We need 200,000 springs a year to hold a latch lever down when nothing else does. The lever turns on a 3.5 mm pin, 8.5 mm above the mounting face, between base ears 18.8 mm apart inside. The spring must give at least 15 N mm closed and still work after the lever has opened by 138°, 10,000 times, in the wet. All places are from the pin's axis with the lever closed. The lever offers a 1.5 mm slot, 5.2 mm left of centre, whose upper edge is 3.4 mm ahead and 2.5 mm above. The base offers a 4 mm wide tab, 0.5 to 4.5 mm right of centre, that rises forward at 40° from the floor 13 mm behind; the spring can hook under it. Except at that slot, which is open to the front, the lever's cover leaves 4 mm of room ahead of the axis.

A torsion spring on the pin fits the room and pushes on both neighbours directly. I use 0.9 mm stainless 301 spring wire, coiled in one run and passivated, with 14 coils of 6.4 mm outside diameter. That gives about 0.436 N mm per degree. Wound by 40° at assembly it holds with 17 N mm, and at 178° with 78 N mm. The stress is then 32 × 78 / (π × 0.9³) = 1,090 MPa, high enough that the 10,000 openings need a test.

Opening winds the coil tighter, so its 4.6 mm bore leaves room round the 3.5 mm pin. The pitch of 0.95 mm leaves 0.05 mm between coils. Both legs leave the coil as straight tangents. The long one runs back and down to an 8 mm toe, bent across to lie under the base's tab; the short one, 4.8 mm, runs forward into the slot and lifts its edge. The program draws the spring slack, as it is coiled: the short leg stands 40° further up about the coil's axis than it sits with the lever closed. Coiled to its closed shape, the spring would give no moment there, and miss the 15 N mm entirely.

CAD program (CadQuery, mm):

```python
"""Spring. Torsion spring about the x axis. It holds the lever down, and opening the lever winds it tighter.

Drawn slack, as it is coiled; the closed lever holds the short leg 40 degrees further down.
The origin is on the coil's axis, 0.55 below the pin's, as the coil hangs on the pin.
"""

from math import acos, atan2, cos, degrees, hypot, radians, sin, sqrt
import cadquery as cq

SHEET = 1.2  # lever and base
PIVOT_Z = 8.5  # above the mounting face
PLAY = 0.2  # on the diameter of each pivot
BACK_Z = 15
TONGUE_Y = -1.3
TONGUE_R = 6.5
SLOT_Z = 11
LANCE_Y = -13
LANCE_RISE = 40
RIVET_D = 3.5
RIVET_HOLE = RIVET_D + 0.1
SPRING_WIRE, COIL_R = 0.9, 2.75
COILS, COIL_PITCH = 14, 0.95
FOOT_X, FOOT_SEAT = 8.2, 5  # the long leg runs straight back, and its toe lies so far up the base's tab
TOE_L, TOE_R = 8, 2
LEG_L = 4.8  # the short leg presses the tongue up
PRELOAD = 40  # degrees that the closed lever winds the spring: 17 N mm


def turned(x, y, z, angle):
    """The point (x, y, z), turned about the x axis."""
    a = radians(angle)
    return cq.Vector(x, y * cos(a) - z * sin(a), y * sin(a) + z * cos(a))


RIVET_Y = -(RIVET_HOLE - RIVET_D) / 2
BASE_Y = RIVET_Y - PLAY / 2
COIL = cq.Vector(0, RIVET_Y, PIVOT_Z - COIL_R + (RIVET_D + SPRING_WIRE) / 2)
KNEE = cq.Vector(FOOT_X, BASE_Y + LANCE_Y, SHEET / 2) + turned(0, FOOT_SEAT, -(SHEET + SPRING_WIRE) / 2, LANCE_RISE) - COIL
TOE = KNEE - cq.Vector(TOE_L, 0, 0)
SLOT_EDGE = cq.Vector(0, TONGUE_Y + sqrt((TONGUE_R - SHEET) ** 2 - (SLOT_Z - BACK_Z + TONGUE_R) ** 2), SLOT_Z) - COIL
START_ANGLE = degrees(atan2(KNEE.z, KNEE.y) - acos(COIL_R / hypot(KNEE.y, KNEE.z))) + 360
END_ANGLE = degrees(atan2(SLOT_EDGE.z, SLOT_EDGE.y) + acos((COIL_R + SPRING_WIRE / 2) / SLOT_EDGE.Length)) + PRELOAD  # slack
TURNS = COILS + (START_ANGLE - END_ANGLE) / 360
LEG_X = FOOT_X - TURNS * COIL_PITCH
COIL_START = turned(FOOT_X, COIL_R, 0, START_ANGLE)
COIL_END, LEG_TIP = (turned(LEG_X, COIL_R, -along, END_ANGLE) for along in (0, LEG_L))

# the toe bends into the long leg at a right angle
bend_start = KNEE - cq.Vector(TOE_R, 0, 0)
bend_end = KNEE + (COIL_START - KNEE).normalized() * TOE_R

start = cq.Plane(origin=(FOOT_X, 0, 0), xDir=COIL_START - cq.Vector(FOOT_X, 0, 0), normal=(-1, 0, 0))
coil = cq.Wire.makeHelix(COIL_PITCH, TURNS * COIL_PITCH, COIL_R).moved(cq.Location(start))
path = cq.Wire.assembleEdges(
    [
        cq.Edge.makeLine(TOE, bend_start),
        cq.Edge.makeTangentArc(bend_start, cq.Vector(1, 0, 0), bend_end),
        cq.Edge.makeLine(bend_end, COIL_START),
        *coil.Edges(),
        cq.Edge.makeLine(COIL_END, LEG_TIP),
    ]
)

result = (
    cq.Workplane("YZ", origin=TOE.toTuple())
    .circle(SPRING_WIRE / 2)
    .sweep(path, isFrenet=True, transition="transformed")
)
```
